On a helicopter's 15 mm mast, rotor lift has to pass from a bolted wheel hub up into the inner ring of a ball bearing. The hub's top face is an annulus 15 to 26 mm in diameter; the bearing's inner ring, 15 to 19.2 mm, starts 24 mm above it. Design the piece between them, which turns with the mast at 1,300 rpm and must not touch the bearing's seal or outer ring. Lift is 300 N in hover, taken as 600 N in a pull-up. 200 are needed a year.

This is a short column in pure compression, so a plain ring does the job. Its 15 mm bore is reamed to run true on the mast, and its length is the 24 mm gap.

The outside is 18.5 mm. That stays 0.35 mm inside the edge of the bearing's inner ring all round, so nothing rubs on the seal, yet covers most of the ring's face. The section is π/4 × (18.5² − 15²) = 92 mm², and 600 N gives only 6.5 MPa.

Stress would allow almost any metal. I take 7075 aluminium: it is light and turns cleanly. Turning, reaming and parting off come from one bar set-up, which helps keep the bore square to the faces.

The model, in CadQuery:

```python
"""Mast sleeve."""

import cadquery as cq

MAST_D = 15
UPPER_BLOCK_Z = 450
GEAR_Z = 418
GEAR_WEB = 8

bore = MAST_D
outside = 18.5
length = UPPER_BLOCK_Z - GEAR_Z - GEAR_WEB

result = cq.Workplane("XY").circle(outside / 2).circle(bore / 2).extrude(length)
```
